This is the top of a wheel fork on a rail trolley: it joins the fork's two legs and hangs them under the frame. It has to hold the wheel's direction within 0.03°.

Datum: the frame pad's underside, with x from the axle toward the trolley's middle and y from the fork's centre.
- The pad begins at x = 10. It has 9 mm holes at x = 28 and 53, y = ±20, and reamed 5.03 mm holes at x = 40, y = ±38. Screws come from above.
- The legs, 56 mm wide about x = 0, stand against its sides at y = ±51. Each has two M6 screws at x = ±19 and two 5 mm dowels at x = ±6.5, all 10.5 mm below the pad. The legs' holes for these dowels are reamed 5.03 mm.
- The wheel's flange turns up to 40 mm below the pad. Its axle lies 104 mm below the pad, in a bearing in each leg, 114 mm apart.

A wheel carries up to 640 N, with 300 N sideways at the rail, 154 mm below the pad. Make 60 a year, for damp tunnels.

Side load governs: 300 N × 154 mm = 46 N m. Tipping about the edge at y = 51, with bolts 31 and 71 mm from it, the far pair takes about 270 N each. That is light work for M8, so stiffness and thread length set the thickness.

At 18 mm, the M8 threads run right through, 2.25 diameters long, and 22 mm remain above the flange. The same thickness leaves 4.5 mm of metal under the M6 holes in the sides, which are tapped 18 mm deep.

The bridge's direction comes from the two dowels in the pad, 76 mm apart. Their 0.03 mm of clearance there allows about 0.02°. In the bridge the dowel holes are reamed 0.02 mm under size, so that the pins stay put.

The legs' dowels don't hold the wheel to 0.03°. They are 13 mm apart and 93.5 mm above the axle, so 0.03 mm of clearance lets each bearing swing 0.22 mm either way. With the legs leaning opposite ways, that is 0.43 mm over 114 mm, or about 0.2°. So the axle is set when the fork is fitted: with the bridge screwed to its pad and the legs' screws slack, it is squared to the line of travel within 0.05 mm over those 114 mm, and the screws are then tightened. That is 0.025°, inside the 0.03° allowed. The same is due whenever a leg or the bridge has been off: the bridge may go back turned by 0.02° or more, on top of the 0.025° that this setting allows. The model notes this setting beside the legs' holes, for the assembly drawing.

The plan is 93 × 102 mm: it covers the legs' full width, and reaches to x = 65 to take the bolts. It is milled from 6061-T6 plate and anodised.

The model, in CadQuery:

```python
"""Bridge. z = 0 is its underside; the frame pad bears on its top, at z = 18."""

import cadquery as cq

NEAR, FAR = -1, 1
SIDES = (NEAR, FAR)
BOTTOM = 170
PAD_Z = BOTTOM - 2
TREAD_W = 80
FLANGE_W = 15
WHEEL_GAP = 3.5
LEG_W = 56
LEG_OUT, LEG_IN = TREAD_W + WHEEL_GAP, -FLANGE_W - WHEEL_GAP
BRIDGE_T, BRIDGE_REACH, LEG_SCREW, LEG_DOWEL = 18, 65, 19, 6.5
BRIDGE_W = LEG_OUT - LEG_IN
BRIDGE_BOLTS = [(x, y) for x in (28, 53) for y in (-20, 20)]
BRIDGE_DOWELS = [(40, s * 38) for s in SIDES]  # set the bridge's direction within 0.03 degrees
ROCKER_T = 16
ROCKER_GAP = 2.5
LEG_TOP = PAD_Z - ROCKER_GAP
FIX_Z = LEG_TOP - ROCKER_T / 2
PITCH = {6: 1, 8: 1.25}
DRIVE_FIT = -0.02


def drill_shape(d, depth, kind):
    """A blind hole along +y. It ends in the drill's point, a tapped one three pitches deeper."""
    core, deep = (d - PITCH[d], depth + 3 * PITCH[d]) if kind == "tap" else (d - 0.2, depth + 1)
    return (
        cq.Workplane("XY")
        .polyline([(0, 0), (d / 2, 0), (d / 2, depth), (core / 2, depth), (core / 2, deep), (0, deep + 0.3 * core)])
        .close()
        .revolve(360, (0, 0), (0, 1))
    )


def fork_ends(z):
    """Screws and dowels of the two legs."""
    holes = cq.Workplane("XY")
    for x, d, deep, kind in ((LEG_SCREW, 6, 18, "tap"), (LEG_DOWEL, 5 + DRIVE_FIT, 11, "ream")):
        tool = drill_shape(d, deep, kind)
        for i in SIDES:
            near = tool.translate((i * x, -BRIDGE_W / 2, z))
            holes = holes.add(near).add(near.mirror("XZ"))
    return holes


# Top of a wheel fork; x runs from the axle toward the trolley's middle
result = (
    cq.Workplane("XY")
    .box(LEG_W / 2 + BRIDGE_REACH, BRIDGE_W, BRIDGE_T, centered=(False, True, False))
    .translate((-LEG_W / 2, 0, 0))
    .edges("|Z and >X")
    .fillet(15)
)

bolts = cq.Workplane("XY").pushPoints(BRIDGE_BOLTS).circle(8 / 2).extrude(BRIDGE_T)
dowels = cq.Workplane("XY").pushPoints(BRIDGE_DOWELS).circle((5 + DRIVE_FIT) / 2).extrude(BRIDGE_T)
result = result.cut(bolts).cut(dowels)

# The legs' dowels leave the axle 0.2 degrees of play: at assembly, square it to the line of travel within 0.05 over 114, then tighten the legs' screws
for hole in fork_ends(FIX_Z - PAD_Z + BRIDGE_T).vals():
    result = result.cut(cq.Workplane(obj=hole))
```
